Two toothed pulleys of a robot's wrist drive each need a disc that holds them on their shafts, and the same disc should serve both: 600 a year. Each pulley has a 19 mm bore, opened to 20 mm at its mouth, and stands 1 mm past its shaft's end. An M6 button-head screw in the shaft, on a lock washer 10 mm across, presses the disc on with about 9 kN. The small pulley is 56 mm across its teeth, and the back of its belt runs at 59.4 mm; here the disc must also keep the belt from running off. The large pulley is 84.8 mm across. A cover lies 8.2 mm from the pulleys' faces.

The disc bridges the open bore, so the screw bends it. From the lock washer's edge to the pulley's metal is 5 mm, and 9 kN bends a 2 mm disc, on each side of its hole, with 9,000 × 5/(2π) = 7,200 N mm. Over a section 28.7 mm wide that is a mean 375 MPa, and more at the hole. Mild steel would dish, so I cut it by laser from hardened spring-steel strip.

It is 64 mm across, which stands 2.3 mm above the belt's back on the small pulley and stays within the teeth of the large one. At 2 mm thick it leaves, with lock washer and screw head, 2.2 mm to the cover. The hole is 6.6 mm.

The coating is zinc flake, 8 µm thick. Electroplating could make hardened steel brittle through hydrogen; zinc flake doesn't.

The model, in OpenSCAD:

```openscad
// Pulley flange.

$fn = 180;

CLEARANCE = 6.6;  // for the M6 end screw
PULLEY_FLANGE = [64, 2];  // diameter and thickness
eps = 0.01;

module end_washer_blank(size, hole_d) {
    difference() {
        cylinder(d = size[0], h = size[1]);
        translate([0, 0, -eps])
            cylinder(d = hole_d, h = size[1] + 2 * eps);
    }
}

end_washer_blank(PULLEY_FLANGE, CLEARANCE);
```
